This side member of a hand press holds the hinge of its head and, 117 mm ahead and 245 mm above, the pivot of its lever. Both pins have 16 mm threaded tails clamped through it. Shut, the press pushes the hinge forward with 6 kN and the pivot back and up, 37° from level, with 5.5 kN. Taking the hinge as datum, x forward, it joins the inner face of a 50 mm tube whose top is at −187, and a cross tube behind, front face at x = −38 and top also at −187. A 30 mm tie tube meets its inner face at (102, 151), and M5 screws for a control box pass at (52, 191) and (17, 123). The head's arm swings 2.25 mm inside that face; 300 are needed a year.

With an arm passing 2.25 mm away, the inner face has to be flat, so I use a single plate without ribs or flanges: 10 mm mild steel, laser cut.

Bending is greatest at the hinge. The pivot's push has a level part of 4.4 kN, 245 mm up, and an upward part of 3.3 kN, about 90 mm ahead of the plate's middle. Together they give 1.4 kNm. The plate is about 150 mm wide there, so the stress is 1.4 kNm / 37.5 cm³ = 37 MPa. Above the hinge the moment falls, and the plate narrows and leans forward to the pivot.

The foot reaches 40 mm down the side tube for a long weld. Behind it, a step rests on top of the cross tube and sets the plate's height in the jig.

The two pivot holes are 16.1 mm, close on the tails. They are drilled after welding, in line with the opposite side, so that weld distortion cannot tilt the axes. The box screws get 5.5 mm holes.

The part in CadQuery (millimetres):

```python
"""Near upright, flat in XY: x forward, y up from the floor, z from the middle of its thickness.
The hinge, datum of the brief, is at (-562, 932)."""

import cadquery as cq

PLATE = 10  # thickness
BEAM = 50
BEAM_Z = 720
BASE_REAR = -650
HINGE, PIVOT = (-562, 932), (-445, 1177)
PIN_D = 16
PIN_HOLE = PIN_D + 0.1
BOX_AT = (-602, 0, 1026)
BOX_SCREWS = [(92, 97), (57, 29)]


def rounded(*corners):
    """A closed outline through (x, y, corner radius)."""
    points = [c[:2] for c in corners]
    outline = cq.Sketch().polygon(points + points[:1])
    for x, y, r in corners:
        outline = outline.reset().vertices(cq.selectors.NearestToPointSelector((x, y, 0))).fillet(r)
    return outline.reset()


step, top, foot = BASE_REAR + BEAM, BEAM_Z + BEAM / 2, BEAM_Z - 15
outline = rounded((-618, top, 1), (step, top, 0.5), (step, foot, 2), (-465, foot, 2), (-460, 930, 300), (-394, 1196, 32),
                  (-482, 1208, 15), (-573, 1032, 5), (-606, 1012, 50))

screws = [(BOX_AT[0] + x, BOX_AT[2] + z) for x, z in BOX_SCREWS]

result = (
    cq.Workplane("XY")
    .placeSketch(outline)
    .extrude(PLATE / 2, both=True)
    .pushPoints([HINGE, PIVOT])
    .circle(PIN_HOLE / 2)
    .cutThruAll()
    .pushPoints(screws)
    .circle(5.5 / 2)
    .cutThruAll()
)
```
